Inside a brush cutter's long tube, a shaft takes the torque from the clutch to the bevel gears.

- The clutch hub's and pinion's end faces are 1,520 mm apart. Each has a square socket on the tube's axis, at least 16 mm deep: 6.1 mm across flats in the hub, 6.4 narrowing to 6.1 in the pinion.
- Four plain bushes, bore 8.05 mm, stand between them at equal spans of 304 mm.
- The shaft is slid in from the front, through all the bushes, with the clutch already in place.
- Speed up to 9,000 rpm; torque 1.4 N·m in work and 4.7 N·m when the head jams.
- Lightly oiled, closed tube. 40,000 a year.

An 8 mm bar runs in the bushes with 0.05 mm of play. The first question is whirl: between supports 304 mm apart, a solid 8 mm steel bar whirls at about 10,500 rpm, a sixth above top speed.

The ends are milled to 6 mm squares, 16 mm long. Their corners stay on the bar's own 8 mm circle, so the squares pass through the bushes like the rest. No coupling has to be fitted afterwards.

The squares are the weakest section. At 4.7 N·m they see 4,700 / (0.208 × 6³) = 105 MPa in shear, which 42CrMo4 carries easily.

At 1,550 mm long, the shaft enters each socket by 15 mm and leaves a millimetre at the pinion's floor, so it is never squeezed endways. Chamfers of 1.5 mm help the ends find bushes and sockets that the fitter cannot see.

The part in CadQuery (millimetres):

```python
"""Drive shaft."""

import cadquery as cq

DRUM_HUB_END = 120
APEX = 1680
SHAFT_D, SQUARE, SQUARE_L, SHAFT_POINT = 8, 6, 16, 1.5
PINION_END = 40
SHAFT_START = DRUM_HUB_END + 1 - SQUARE_L
SHAFT_L = APEX - PINION_END - 1 + SQUARE_L - SHAFT_START

around_square = (
    cq.Workplane("XY")
    .circle(SHAFT_D)
    .rect(SQUARE, SQUARE)
    .extrude(SQUARE_L)
)

shaft = (
    cq.Workplane("XY")
    .circle(SHAFT_D / 2)
    .extrude(SHAFT_L)
    .edges("%CIRCLE")
    .chamfer(SHAFT_POINT)
    .cut(around_square)
    .cut(around_square.translate((0, 0, SHAFT_L - SQUARE_L)))
)

result = shaft
```
